Housing of a small twin-rod air cylinder, 5,000 a year, proof 15 bar. Datum: front face (x = 0), middle of the section.

- Pistons with 25 mm seals run at y = ±17, x = 26.5 to 71; 24.9 mm front sleeves fill the bores ahead of them.
- Cover heads, 25.9 across, lie at x = 3 to 11.3 and 74.2 to 79, held in by DIN 472 26 x 1.2 circlips. The rear O-ring, 26.6 across, seals at x = 75.5 to 77.5.
- M5 fittings on the -y side feed both bores at x = 27 and 70.
- M4 cap screws, from either broad face: y = ±33 at x = 40; y = 0 at x = 15 and 65.
- An M6 stop screw enters the front at z = 6, 11 deep, carrying 756 N.
- Switch nuts (neck 9.6, foot 12.4 wide, 2.8 deep, 45 degree shoulders) slide along both broad faces, passing the centre screws, and along the +y side from either end up to the outer screw.

Room: 90 x 85 x 35.

Two long bores and three undercut grooves share one constant section, so I extrude it in 6063-T6, cut it to 82 and finish the bores. Hard anodising gives the seals a hard track.

At 30 thick, 2.5 mm stands over each bore: 1.5 MPa x 12.5 / 2.5 is 7.5 MPa. The bores step to 26 at both ends, and a 30 degree slope stops the covers. The rear mouth and the inner edge of its circlip groove have 20 degree lead-ins from 26.8, so the 26.6 O-ring isn't shaved.

Each port's 4.2 core opens the near bore, and a 3.6 drilling goes on through the web. These are drilled before the bores are finished, which clears their burrs.

Centre counterbores are 7.5 deep: a 4 mm head then lies below the 3.2 groove. In the +y groove the outer screw at x = 40 stands 1.3 into a nut's way, so no nut passes it. Switches there go in from the end that they signal: the magnet stops at x = 33 and 53.5, one on each side of the screw. The M6 thread is 12.5 deep and its core runs out into the first centre hole. The thinnest bore wall is 1.25, at the outer bolt holes.

CAD program (build123d, mm):

```python
"""Body."""

import math
from build123d import *

BODY_L, BODY_W, BODY_H = 82, 73, 30
BORE, ROD_PITCH = 25, 34
SEAT_D = 26  # both ends of each bore are stepped up for the covers
FRONT_SEAT, REAR_SEAT = 11.5, 8  # depths of those steps
LEAD_IN = 30  # slope of the lead-ins
MOUTH_CHAMFER = 0.4
RING_LEAD_IN, RING_LEAD_ROUND = 20, 1  # lead-ins to ISO 3601-2 for the back O-rings, at the rear mouths and again behind the circlip grooves
CLIP_GROOVE_D, CLIP_GROOVE_W, CLIP_EDGE = 27.2, 1.3, 1.8  # groove to DIN 472 for a 26 bore
PORT_X = (27, 70)
PORT_D = 5
PORT_CORE = 4.2
PORT_THREAD = 6.2  # to the tap's tip, which leaves 4.6 of full thread
PASSAGE_D = 3.6  # each port opens straight into the near bore, and this, the thinnest drill that reaches, goes on through the web
BOLT_D = 4.5  # clearance for M4 bolts to ISO 273
SIDE_BOLT_X, SIDE_BOLT_PITCH = 40, 66
SIDE_SINK_D, SIDE_SINK_DEPTH = 7.8, 4.5  # these counterbores break through the narrow sides
WEB_BOLT_X, WEB_SINK_D, WEB_SINK_DEPTH = (15, 65), 7.5, 7.5
SLOT_MOUTH, SLOT_LIP, SLOT_UNDERCUT, SLOT_DEPTH = 10, 1, 1.4, 3.2  # dovetail grooves for switches
M6 = 6
M6_CORE = 5
STOP_OFFSET = 6
STOP_THREAD = 12.5  # in the web
BORE_Y = (-ROD_PITCH / 2, ROD_PITCH / 2)
SLOPE = math.tan(math.radians(LEAD_IN))
STEP_L = (SEAT_D - BORE) / 2 / SLOPE
RING_LEAD_L = MOUTH_CHAMFER / math.tan(math.radians(RING_LEAD_IN))
RING_LEAD_AT = (0, CLIP_EDGE + CLIP_GROOVE_W)
UNDER_BASE = (Align.CENTER, Align.CENTER, Align.MAX)


def point_length(d, angle=140):
    return d / 2 / math.tan(math.radians(angle / 2))


def drilled(d, depth, angle=140):
    """A blind hole down from z = 0 that ends in the drill's point."""
    with BuildPart() as hole:
        with BuildSketch(Plane.XZ):
            Polygon((0, 0), (0, -depth - point_length(d, angle)), (d / 2, -depth), (d / 2, 0), align=None)
        revolve(axis=Axis.Z)
    return hole.part


def body_section():
    """The outside of the extrusion in (y, z): a switch groove in each broad face and in the side opposite the ports."""
    lip, root = SLOT_MOUTH / 2, SLOT_MOUTH / 2 + SLOT_UNDERCUT
    flank = [(lip, 0), (lip, SLOT_LIP), (root, SLOT_LIP + SLOT_UNDERCUT), (root, SLOT_DEPTH)]
    slot = [(-across, deep) for across, deep in flank] + flank[::-1]
    y, z = BODY_W / 2, BODY_H / 2
    return [(-y, -z), *[(a, -z + d) for a, d in slot], (y, -z), *[(y - d, a) for a, d in slot], (y, z), *[(-a, z - d) for a, d in slot], (-y, z)]


def bore_end(seat, lead_ins=()):
    """One end of a bore, down from z = 0: mouth, circlip groove, cover seat and the slope that stops the cover; an O-ring's lead-in starts at each depth of lead_ins."""
    r = SEAT_D / 2
    with BuildPart() as room:
        with BuildSketch(Plane.XZ) as section:
            Polygon((0, 0), (0, -seat - STEP_L), (BORE / 2, -seat - STEP_L), (r, -seat), (r, -MOUTH_CHAMFER / SLOPE), (r + MOUTH_CHAMFER, 0), align=None)
            with Locations((0, -CLIP_EDGE)):
                Rectangle(CLIP_GROOVE_D / 2, CLIP_GROOVE_W, align=(Align.MIN, Align.MAX))
            for depth in lead_ins:
                foot = (r, -depth - RING_LEAD_L)
                Polygon((r, -depth), foot, (r + MOUTH_CHAMFER, -depth), align=None)
                fillet(section.vertices().sort_by_distance(foot)[0], RING_LEAD_ROUND)
        revolve(axis=Axis.Z)
    return room.part


front, rear = bore_end(FRONT_SEAT), bore_end(REAR_SEAT, RING_LEAD_AT)
stop_core = drilled(M6_CORE, WEB_BOLT_X[0] - point_length(M6_CORE))
with BuildPart() as body:
    with BuildSketch(Plane.YZ):
        Polygon(*body_section(), align=None)
        with Locations(*[(y, 0) for y in BORE_Y]):
            Circle(BORE / 2, mode=Mode.SUBTRACT)
    extrude(amount=BODY_L)
    with Locations(*[Plane((0, y, 0), z_dir=(-1, 0, 0)) for y in BORE_Y]):
        add(front, mode=Mode.SUBTRACT)
    with Locations(*[Plane((BODY_L, y, 0), z_dir=(1, 0, 0)) for y in BORE_Y]):
        add(rear, mode=Mode.SUBTRACT)
    # Mounting holes, counterbored from both broad faces
    for side in (-1, 1):
        with Locations(*[Plane((SIDE_BOLT_X, s * SIDE_BOLT_PITCH / 2, side * BODY_H / 2), z_dir=(0, 0, side)) for s in (-1, 1)]):
            CounterBoreHole(BOLT_D / 2, SIDE_SINK_D / 2, SIDE_SINK_DEPTH, BODY_H / 2)
        with Locations(*[Plane((x, 0, side * BODY_H / 2), z_dir=(0, 0, side)) for x in WEB_BOLT_X]):
            CounterBoreHole(BOLT_D / 2, WEB_SINK_D / 2, WEB_SINK_DEPTH, BODY_H / 2)
    # Ports and passages
    with Locations(*[Plane((x, -BODY_W / 2, 0), z_dir=(0, -1, 0)) for x in PORT_X]):
        Cylinder(PORT_D / 2, PORT_THREAD, align=UNDER_BASE, mode=Mode.SUBTRACT)
        Cylinder(PORT_CORE / 2, BODY_W / 2 + BORE_Y[0], align=UNDER_BASE, mode=Mode.SUBTRACT)
        Cylinder(PASSAGE_D / 2, BODY_W / 2 + BORE_Y[1], align=UNDER_BASE, mode=Mode.SUBTRACT)
    # Thread for the stop screw; its core runs out into the first mounting hole
    with Locations(Plane((0, 0, STOP_OFFSET), z_dir=(-1, 0, 0))):
        Cylinder(M6 / 2, STOP_THREAD, align=UNDER_BASE, mode=Mode.SUBTRACT)
        add(stop_core, mode=Mode.SUBTRACT)

result = body.part
```
